Conduits from a milling machine's base and to its moving head meet behind its column. They need a duct there, which also screens the back of the motor on top. Heights are from the column's top, depths from its back face.
- Column: 104 wide; M4 threads in both sides, 18 forward, at 32, 172 and 312 down.
- Conduit fittings, all 25 behind: left, M25 at 254 down and M20 at 300 down; right, M25 at 294 down and M20 at 144 down. The M25 lock nuts inside are 32 across flats.
- Rear, in the middle: a 25.4 hole for air tubes, 202 down.
- Right, 25 behind: an 8.5 hole for a sensor lead, 102 down.
- The motor rises 101 above the column.
- Limits: the column's foot is 336.6 down; a moving guard runs 64 forward.
- Chips fly about; the conduits tug lightly. 300 a year.

A single U of 2 mm DC01 does the job: laser-cut with all its holes, bent twice and powder coated. The column itself is the fourth wall of the duct.

The U goes over the column and is held by three M4 screws a side. It is 105 mm wide inside. At 104 mm, the same as the column, it wouldn't slip on, because the coating takes up about 0.1 mm on each side. The extra width leaves 0.8 mm in all for the bends' tolerance; the screws then draw the sides in. Its sides reach 54 mm forward, which covers the threads and stays almost 10 mm clear of the moving guard.

The largest lock nut sets the depth. Across corners it measures 37 mm, and the duct is 50 mm deep inside, which leaves 6.5 mm on either side of the nut.

The cover is 433 mm high. It starts 5.6 mm above the column's foot and ends 1 mm above the motor's top, so one piece serves as duct and as a screen behind the motor. The fittings clamp straight on the sheet.

The part in FreeCAD (millimetres):

```python
"""Column cover. Behind the column it forms the duct in which the conduits meet.
The column's top is at z = 602 and its back face at y = 122; y runs to the rear."""

import FreeCAD as App
import Part
from FreeCAD import Vector

CLEAR = {3: 3.4, 4: 4.5, 5: 5.5, 6: 6.6}  # ISO 273 medium
SHEET = 2
COLUMN_HALF = 52
PLAY = 0.5  # on each side of the column, for the coating and the bends' tolerance
DUCT_Y, DUCT_Z = (68, 174), (271, 704)
DUCT_SCREWS = [(104, z) for z in (290, 430, 570)]
CONDUIT_Y, BIG_HOLE, SMALL_HOLE = 147, 25.4, 20.4
DUCT_PORTS = {"motor": (-1, 348, BIG_HOLE), "feed": (-1, 302, SMALL_HOLE), "air": (1, 308, BIG_HOLE), "Z": (1, 458, SMALL_HOLE)}
DUCT_GROMMET_Z, LEAD_GROMMET_Z = 400, 500
BOX_GROMMET = 8.5
RIGHT, AFT = (1, 0, 0), (0, 1, 0)


def on_x(x, points):
    return [(x, y, z) for y, z in points]


def drill(points, out, d, depth):
    """Cylinders that go into the part from points on a face; out points out of the face."""
    return [Part.makeCylinder(d / 2, depth, Vector(*p), Vector(*out) * -1) for p in points]


def block(half_width, back, r):
    """A block as high as the duct, with its two rear upright edges rounded."""
    box = Part.makeBox(2 * half_width, back - DUCT_Y[0], DUCT_Z[1] - DUCT_Z[0], Vector(-half_width, DUCT_Y[0], DUCT_Z[0]))
    corners = [e for e in box.Edges if abs(e.CenterOfMass.x) > half_width - 0.01 and e.CenterOfMass.y > back - 0.01]
    return box.makeFillet(r, corners)


half = COLUMN_HALF + PLAY + SHEET
cover = block(half, DUCT_Y[1], 2 * SHEET).cut(block(half - SHEET, DUCT_Y[1] - SHEET, SHEET))

holes = drill(on_x(half, DUCT_SCREWS), RIGHT, CLEAR[4], 2 * half)
for side, z, d in DUCT_PORTS.values():
    holes += drill([(side * half, CONDUIT_Y, z)], (side, 0, 0), d, SHEET)
holes += drill([(0, DUCT_Y[1], DUCT_GROMMET_Z)], AFT, BIG_HOLE, SHEET)
holes += drill([(half, CONDUIT_Y, LEAD_GROMMET_Z)], RIGHT, BOX_GROMMET, SHEET)

result = cover.cut(holes).removeSplitter()
Part.show(result)
```
